The last gear of a robot's drive sits on the wheel axle and must turn it without slipping. The axle has a 4 mm shoulder, then a seat 7 mm long with a straight knurl of 0.6 mm pitch, 3.18 to 3.3 mm over the crests, then a plain 2.6 mm tip. The tip runs in a bearing whose face is 8.2 mm from the shoulder. On the shoulder's other side, 0.2 mm away, is the housing's thrust face.

It needs 46 teeth, module 0.5, 20 degrees, to mesh at 24.0 mm centres with a 50-tooth gear shifted by -0.35. That gear's teeth are 4.2 mm wide, are thinned by 0.07 mm for backlash, and start level with the shoulder. If the wheel jams, the torque reaches 0.3 N m. Make it for 4,000 a year.

With no key or screw, the knurl has to carry 0.3 N m. The bore is 2.98 mm, so at nominal size the crests bite in by 0.1 mm or more on the radius. About 16 ridges, 7 mm long, give 16 × 0.1 × 7 = 11 mm² of flank. The force there is 300 / 1.55 = 194 N, or some 17 MPa, which acetal can hold.

The hub is 6.4 mm across, with 1.7 mm of wall around the press fit. It is 8 mm long: it covers the whole seat and ends 0.2 mm from the bearing, so the gear also limits the axle's end play.

The teeth are 4.2 mm wide, like those of the mating gear, with a shift of +0.35 to suit its -0.35. They keep their full thickness, since the mating gear's thinned teeth give the backlash. A 1.5 mm web and a 1.4 mm rim keep the moulding thin.

The part in CadQuery (millimetres):

```python
"""Axle gear."""

import math
import cadquery as cq

MODULE = 0.5
PRESSURE_ANGLE = 20
SHIFT = 0.35
AXLE_TEETH = 46
IDLER_FACE = 4.2
AXLE_GEAR_L = 8
GEAR_WEB = 1.5
GEAR_RIM = 1.4
AXLE_HUB_D = 6.4
SEAT_BORE = 2.98
LEAD_IN = 0.3
INSIDE_R = 0.5


def polar(radius, angle):
    return radius * math.cos(math.radians(angle)), radius * math.sin(math.radians(angle))


def gear_outline(teeth, shift):
    """Involute teeth, the first one on +x."""
    alpha, pitch_r = math.radians(PRESSURE_ANGLE), MODULE * teeth / 2
    base_r, tip_r, root_r = pitch_r * math.cos(alpha), pitch_r + MODULE * (1 + shift), pitch_r - MODULE * (1.25 - shift)
    thickness = MODULE * (math.pi / 2 + 2 * shift * math.tan(alpha))

    def half_angle(r):
        beta = math.acos(min(base_r / r, 1))
        return math.degrees(thickness / (2 * pitch_r) + math.tan(alpha) - alpha - math.tan(beta) + beta)

    start, step = max(base_r, root_r), 360 / teeth
    flank = [(r, half_angle(r)) for r in (start + (tip_r - start) * f for f in (0, 0.15, 0.4, 0.7, 1))]
    foot, tip = flank[0][1], flank[-1][1]
    valley_r = root_r if start > root_r else root_r - 0.05
    outline = cq.Workplane("XY")
    for k in range(teeth):
        mid = k * step
        outline = (
            outline.spline([polar(r, mid - a) for r, a in flank])
            .threePointArc(polar(tip_r, mid), polar(tip_r, mid + tip))
            .spline([polar(r, mid + a) for r, a in flank[::-1]])
            .threePointArc(polar(valley_r, mid + step / 2), polar(start, mid + step - foot))
        )
    return outline.close()


def spur_wheel(teeth, shift, face, hub_d):
    """A toothed rim on a thin web, flat at z = 0."""
    inside = MODULE * (teeth / 2 - 1.25 + shift) - GEAR_RIM
    profile = (
        cq.Sketch()
        .polygon([
            (hub_d / 2 + 0.2, GEAR_WEB),
            (inside - 0.2, GEAR_WEB),
            (inside, face),
            (hub_d / 2, face),
            (hub_d / 2 + 0.2, GEAR_WEB),
        ])
        .vertices("<Y")
        .fillet(INSIDE_R)
    )
    recess = cq.Workplane("XZ").placeSketch(profile).revolve(360, (0, 0, 0), (0, 1, 0))
    return gear_outline(teeth, shift).extrude(face).cut(recess)


def bore(d, length, lead_in=LEAD_IN):
    """A through bore with a lead-in at each end."""
    return (
        cq.Workplane("XZ")
        .polyline([
            (0, 0),
            (d / 2 + lead_in / 2, 0),
            (d / 2, lead_in),
            (d / 2, length - lead_in),
            (d / 2 + lead_in / 2, length),
            (0, length),
        ])
        .close()
        .revolve(360, (0, 0, 0), (0, 1, 0))
    )


hub = (
    cq.Workplane("XZ")
    .polyline([
        (0, IDLER_FACE),
        (AXLE_HUB_D / 2, IDLER_FACE),
        (AXLE_HUB_D / 2 - 0.1, AXLE_GEAR_L),
        (0, AXLE_GEAR_L),
    ])
    .close()
    .revolve(360, (0, 0, 0), (0, 1, 0))
)

result = (
    spur_wheel(AXLE_TEETH, SHIFT, IDLER_FACE, AXLE_HUB_D)
    .union(hub)
    .cut(bore(SEAT_BORE, AXLE_GEAR_L))
)
```
